Design the sheet from which a servo motor's stator is stacked.
- Stack 55 mm long; ten rotor poles at 2,000 rpm; rotor 69.6 mm across over its banding.
- Twelve coils, each wound round one tooth by a needle that needs a 3 mm lane, with 36 turns of 1.25 mm wire.
- An aluminium frame of 116 mm bore is shrunk on, 0.1 mm tight.
- A key 4 mm wide, lying 2.5 mm deep in the rim, at 285° from the first slot's middle, passes 28.5 N m to the frame when the shrink fit fades.
- The sheets must hold together before winding.
- About 314,000 sheets a year.

Ten poles at 2,000 rpm make the field alternate at 167 Hz, so the sheet is thin: 0.35 mm M270-35A, with 157 to a stack. At this number a progressive die pays. It punches slots and notch, then the bore, and blanks the outside at 116.1 mm. Bonding varnish on the strip holds the stack together.

The 71 mm bore leaves 0.7 mm to the rotor's band. Teeth are 10 mm wide. Their flux splits in two behind them, so the rim needs about 5 mm and has a little more. Slot mouths are 3 mm, the needle's lane, and the tooth tips thin from 2.5 mm at the tooth to about 1.5 mm at the mouth.

The notch lies behind the middle of a tooth, where the flux parts and the rim can best spare metal. Small radii in the slots and the notch spare the punches.

CAD program (CadQuery, mm):

```python
"""Stator lamination."""

import math
import cadquery as cq

STATOR_D, STATOR_BORE, SLOTS, SLOT_FLOOR_D = 116, 71, 12, 105
SHRINK_FIT = 0.1
STATOR_KEY = 4
STATOR_KEY_DEPTH = 2.5
STATOR_KEY_ANGLE = 285
TOOTH_W, SHOE_T, SLOT_MOUTH = 10, 2.5, 3  # the winding needle's lane is as wide as the mouth, over the slot's whole depth
LAMINATION_T = 0.35


def polar(radius, angle):
    return radius * math.cos(math.radians(angle)), radius * math.sin(math.radians(angle))


def corner_points(points, k):
    """Corner k of a closed outline: its point, or start, middle and end of its radius."""
    before, here, after = (cq.Vector(*points[i % len(points)][:2]) for i in (k - 1, k, k + 1))
    if len(points[k]) == 2:
        return [here]
    size = points[k][2]
    back, ahead = (before - here).normalized(), (after - here).normalized()
    half = back.getAngle(ahead) / 2
    leg = size / math.tan(half)
    return [here + back * leg, here + (back + ahead).normalized() * (size / math.sin(half) - size), here + ahead * leg]


def outline(points):
    """A closed wire through (x, y) corners, each sharp or, as (x, y, radius), rounded."""
    ends = [corner_points(points, k) for k in range(len(points))]
    sketch = cq.Workplane("XY").moveTo(ends[0][0].x, ends[0][0].y)
    for k, corner in enumerate(ends):
        if k > 0:
            sketch = sketch.lineTo(corner[0].x, corner[0].y)
        if len(corner) == 3:
            sketch = sketch.threePointArc(corner[1], corner[2])
    return sketch.close()


KEY_SEAT_R = STATOR_D / 2 - STATOR_KEY_DEPTH
KEYWAY_TOP = KEY_SEAT_R + STATOR_KEY + 0.3


def slot_corners():
    """One stator slot on the x axis, from its mouth round to its mouth."""
    half_pitch = 180 / SLOTS
    along, across = cq.Vector(*polar(1, half_pitch)), cq.Vector(*polar(1, half_pitch - 90))
    shoe, root = (along * math.sqrt(r * r - TOOTH_W**2 / 4) + across * (TOOTH_W / 2) for r in (STATOR_BORE / 2 + SHOE_T, SLOT_FLOOR_D / 2))
    side = [(STATOR_BORE / 2 - 1, SLOT_MOUTH / 2), (STATOR_BORE / 2 + SHOE_T - 1, SLOT_MOUTH / 2, 0.4), (shoe.x, shoe.y, 0.4), (root.x, root.y, 0.5)]
    return [(x, -y, *corner) for x, y, *corner in side] + [(SLOT_FLOOR_D / 2 + 0.5, 0, 20)] + side[::-1]


def notch_corners():
    """The key's notch in the lamination's rim."""
    along, across = cq.Vector(*polar(1, STATOR_KEY_ANGLE)), cq.Vector(*polar(STATOR_KEY / 2, STATOR_KEY_ANGLE + 90))
    spots = [along * r + across * side for r, side in ((KEY_SEAT_R, -1), (KEYWAY_TOP, -1), (KEYWAY_TOP, 1), (KEY_SEAT_R, 1))]
    return [(spot.x, spot.y, 0.25) for spot in spots]


slot = outline(slot_corners()).extrude(LAMINATION_T)
notch = outline(notch_corners()).extrude(LAMINATION_T)

part = (
    cq.Workplane("XY")
    .circle((STATOR_D + SHRINK_FIT) / 2)
    .circle(STATOR_BORE / 2)
    .extrude(LAMINATION_T)
    .cut(notch)
)
for i in range(SLOTS):
    part = part.cut(slot.rotate((0, 0, 0), (0, 0, 1), i * 360 / SLOTS))

result = part
```
